Two hydraulic cylinders raise the boom of a lifting machine, one on each side of it, and a single pin joins both to the boom. From the boom's middle, each cheek plate runs from 69.85 to 82.55 mm and is bored 40.2. Each cylinder's eye is 42 mm wide, centred 104 mm out, with a 40 mm bore. At the relief valve's pressure a cylinder pushes with 81 kN. The eyes turn slowly on the pin and must not creep off its ends, nor be squeezed. A fitter should be able to draw it out on site. One per machine, 40 a year, outdoors.

Each eye hangs outside its cheek, so the pin works as a short cantilever. From the eye's middle to the cheek's middle is 27.8 mm: 81,000 × 27.8 / 6,260 mm³ = 360 MPa. That is above the yield of plain structural steel, about 345 MPa for S355 this thick, so the pin is 42CrMo4, quenched and tempered to yield at 650 MPa or more, and turned to 39.95 mm to slide in 40 mm bores.

It is 250.6 mm long and ends 0.3 mm outside each eye. A washer screwed on the end therefore stops on the pin and leaves the eye free to turn.

Each end has an M12 thread 24 mm deep for that washer's bolt. With the washer off, the same thread takes a puller. The drilling ends 10 mm outside the cheek; bending is greatest between the two cheeks, where the pin is solid. Both ends have a 1 mm chamfer. The pin is zinc-plated and baked afterwards.

CAD program (build123d, mm):

```python
"""Lift pin."""

import math
from build123d import *

PITCH = {3: 0.5, 4: 0.7, 5: 0.8, 6: 1, 8: 1.25, 10: 1.5, 12: 1.75, 16: 2, 20: 2.5}
END_THREAD = (12, 24)  # in each end of the pin: size, depth
RUN = 0.05  # a pin's clearance
LIFT_PIN_D = 40
LIFT_X = 104
LIFT_EYE_W = 42
LIFT_HALF = LIFT_X + LIFT_EYE_W / 2 + 0.3


def joined(points):
    """A face from a ring of corners, each one point or the three points of an arc."""
    edges = []
    for here, then in zip(points, points[1:] + points[:1]):
        if len(here) == 3:
            edges.append(Edge.make_three_point_arc(*here))
        if math.dist(here[-1], then[0]) > 1e-6:
            edges.append(Edge.make_line(here[-1], then[0]))
    face = Face(Wire(edges))
    return face if face.normal_at().Z > 0 else -face


def outline(*corners):
    """A face through corners (x, y), or (x, y, r): rounded by r, or chamfered by -r."""
    points = []
    for before, here, after in zip(corners[-1:] + corners, corners, corners[1:] + corners[:1]):
        p, r = Vector(*here[:2]), here[2] if len(here) > 2 else 0
        a, b = ((Vector(*q[:2]) - p).normalized() for q in (before, after))
        half = math.radians(a.get_angle(b)) / 2
        if r > 0:
            ring = [[p + a * (r / math.tan(half)), p + (a + b).normalized() * (r / math.sin(half) - r), p + b * (r / math.tan(half))]]
        else:
            ring = [[p - a * r], [p - b * r]] if r else [[p]]
        points += [[(v.X, v.Y) for v in corner] for corner in ring]
    return joined(points)


def profile(*corners):
    """Half a section (r, z) to revolve about z."""
    return Plane.XZ * outline(*corners)


def tapped(size, depth, mouth, way, pitch=None):
    """A blind thread, with the tap drill three pitches deeper."""
    pitch = pitch or PITCH[size]
    core, floor = round(size - pitch, 1) / 2, depth + 3 * pitch
    hole = profile((0, 0), (size / 2, 0), (size / 2, depth), (core, depth), (core, floor), (0, floor + 0.6 * core))
    add(Plane(mouth, z_dir=way) * Solid.revolve(hole, 360, Axis.Z), mode=Mode.SUBTRACT)


d = LIFT_PIN_D - RUN
half = LIFT_HALF

with BuildPart() as part:
    revolve(profile((0, -half), (d / 2, -half, -1), (d / 2, half, -1), (0, half)), Axis.Z)
    for s in (1, -1):
        tapped(*END_THREAD, (0, 0, s * half), (0, 0, -s))

result = part.part
```
